Please design the lower plate of a small quadcopter. It carries four motors, the control board and the camera cage. Datum: centre line, y toward the tail, top face z 0; sizes in mm.

- Motors at (±56, −38.2) and (±56, 42): four M2 on a 9 circle, at 45° to lines running outward 29° forward (front) and 26° rearward (rear). Shaft ends and 4 mm clips hang 1.4 below z 0.
- Board, M2: (±18, −1.3), (0, 16.7), (0, −19.3).
- Posts, M2: (±9, 37.6).
- Cage, M2: (±14, −42.2), (±14, −33.1).
- Rubber pegs, 2.35 diameter, 2.3 long: (±12, −28.4), (±14.2, 26.6).
- Threaded inserts, 3.24 shank, 2.3 long: (±5, −41.4), and 9.1 outward of each motor.
- Cable ties, through 4 mm holes: (±14, ±22.4).

Each motor lifts with 5.7 N; 80 N upward there must not bend the plate for good. It lands on grass. Carbon laminate is not open to us. We need 500 a year, as light as the loads allow.

The 80 N crash load decides the thickness, as thrust is small beside it. I choose 7075-T6, 2.5 mm thick. The arms are nearly 10 mm wide at the body and taper to about 7 mm. At the root, 9.6 × 2.5² / 6 = 10 mm³ with a 41 mm lever yields at about 115 N. The 7.7 mm strip beside the front 4 mm hole would alone take about 85 N.

Every feature is a straight cut through the sheet, so the plate is milled in one set-up. Three windows under camera, board and tail save mass and let air reach the board. Their 3.5 mm corners suit a stout cutter.

Screw holes are 2.2 mm. The same size grips the 2.35 mm rubber pegs. Insert holes are 3.2 mm for a press fit. A 4.8 mm hole under each motor clears the shaft end and its clip. Four 4 mm holes stand at (±14, ±22.4).

The model, in FreeCAD:

```python
"""Base plate."""

import FreeCAD as App
import Part
from FreeCAD import Vector
from math import cos, radians, sin, tan

M2_CLEAR = 2.2
SIDES = (1, -1)  # left, right
BASE_T = 2.5
MOTOR_X, FRONT_Y, REAR_Y = 56, -38.2, 42
FRONT_ANGLE, REAR_ANGLE = -29, 26
MOTOR_PAD = [(-7, 3.6, 5), (-3.6, 5.7, 4), (0.5, 5.9, 6), (4.6, 7.3, 2.6), (7.4, 4.5, 3), (16.2, 0, 2.3)]  # along the arm, across it
BASE_TAIL = [(0, 36.5, 9), (10, 42.6, 4), (13.8, 38.5, 4), (13.8, 29.5, 6), (19.2, 24.7, 5)]
BASE_WAIST = [(18.8, 12.4, 8), (18.8, 3.8, 6), (23.9, -1.3, 3.5), (18.8, -6.4, 6), (18.8, -14.6, 6)]
NOSE_Y = -45
BASE_NOSE = [(16.8, -24.4, 3.5), (16.8, NOSE_Y, 3)]
MOTOR_PCD, MOTOR_RELIEF = 9, 4.8  # 9 mm four-hole motor mount
TIE_HOLE_AT, TIE_HOLE_D = (14, 22.4), 4
BASE_VENTS, BASE_VENT_R = [(8, -37, -28), (12, -11, 8), (7, 23, 31)], 3.5  # windows under camera and board (half width, from y, to y)
INSERT_AT = 9.1
INSERT_D = 3.2
POST_X = 9
POST_Y = 37.6
STACK = 25.5  # 25.5 x 25.5 M2 pattern of the control board
FOOT_SCREW_X = 14
FOOT_SCREW_Y = (-42.2, -33.1)
CHIN_SCREW_AT = (5, -41.4)
COVER_PEGS = [(12, -28.4), (14.2, 26.6)]
BOARD_Y = -1.3
BOARD_TURN = 45
ROTORS = {"rear right": (-1, REAR_Y, 180 - REAR_ANGLE), "front right": (-1, FRONT_Y, 180 - FRONT_ANGLE),
          "rear left": (1, REAR_Y, REAR_ANGLE), "front left": (1, FRONT_Y, FRONT_ANGLE)}


def outline(corners):
    """A face through corners (x, y, radius)."""
    points = [Vector(x, y, 0) for x, y, _ in corners]
    bends = []
    for k, (_, _, radius) in enumerate(corners):
        corner = points[k]
        back = (points[k - 1] - corner).normalize()
        on = (points[(k + 1) % len(points)] - corner).normalize()
        half = back.getAngle(on) / 2
        leg, depth = radius / tan(half), radius / sin(half) - radius
        bends.append((corner + back * leg, corner + (back + on).normalize() * depth, corner + on * leg))
    edges = []
    for bend, following in zip(bends, bends[1:] + bends[:1]):
        edges.append(Part.Arc(*bend).toShape())
        edges.append(Part.LineSegment(bend[-1], following[0]).toShape())
    return Part.Face(Part.Wire(edges))


def both_sides(half):
    """The corners of a left half, followed by their mirror image."""
    return half + [(-x, *rest) for x, *rest in reversed(half) if x]


def turned(x, y, angle):
    return x * cos(radians(angle)) - y * sin(radians(angle)), x * sin(radians(angle)) + y * cos(radians(angle))


def on_arm(arm, u, v):
    """The point u along an arm (x, y, angle) and v across it."""
    x, y, angle = arm
    du, dv = turned(u, v, angle)
    return x + du, y + dv


def square(pitch):
    return [(i * pitch / 2, j * pitch / 2) for j in SIDES for i in SIDES]


def bay(half, front, rear, radius):
    """A rectangle across the middle of the craft."""
    return outline(both_sides([(half, front, radius), (half, rear, radius)]))


ARMS = [(side * MOTOR_X, y, angle) for side, y, angle in ROTORS.values()]
MOTOR_HOLES = [turned(MOTOR_PCD / 2, 0, 45 + 90 * k) for k in range(4)]
MOTOR_SCREWS = [on_arm(arm, *hole) for arm in ARMS for hole in MOTOR_HOLES]
INSERTS = [on_arm(arm, INSERT_AT, 0) for arm in ARMS]
POSTS = [(side * POST_X, POST_Y) for side in SIDES]
FOOT_SCREWS = [(side * FOOT_SCREW_X, y) for y in FOOT_SCREW_Y for side in SIDES]
CHIN_SCREWS = [(side * CHIN_SCREW_AT[0], CHIN_SCREW_AT[1]) for side in SIDES]
BOARD_SCREWS = [(x, y + BOARD_Y) for x, y in (turned(*hole, BOARD_TURN) for hole in square(STACK))]
TIE_HOLES = [(i * TIE_HOLE_AT[0], j * TIE_HOLE_AT[1]) for i in SIDES for j in SIDES]
PEG_HOLES = [(side * x, y) for side in SIDES for x, y in COVER_PEGS]


def base_outline():
    def pad(y, angle):
        corners = MOTOR_PAD + [(u, -v, r) for u, v, r in reversed(MOTOR_PAD[:-1])]
        return [(*on_arm((MOTOR_X, y, angle), u, v), r) for u, v, r in corners]
    return outline(both_sides(BASE_TAIL + pad(REAR_Y, REAR_ANGLE) + BASE_WAIST + pad(FRONT_Y, FRONT_ANGLE) + BASE_NOSE))


def holes(places, diameter):
    """Cylinders right through the plate."""
    return [Part.makeCylinder(diameter / 2, BASE_T + 2, Vector(x, y, -BASE_T - 1)) for x, y in places]


plate = base_outline().extrude(Vector(0, 0, -BASE_T))
cutters = [bay(*vent, BASE_VENT_R).extrude(Vector(0, 0, -BASE_T)) for vent in BASE_VENTS]
cutters += holes(MOTOR_SCREWS + BOARD_SCREWS + POSTS + FOOT_SCREWS + PEG_HOLES, M2_CLEAR)
cutters += holes([(x, y) for x, y, _ in ARMS], MOTOR_RELIEF)
cutters += holes(INSERTS + CHIN_SCREWS, INSERT_D)
cutters += holes(TIE_HOLES, TIE_HOLE_D)

result = plate.cut(cutters).removeSplitter()
Part.show(result)
```
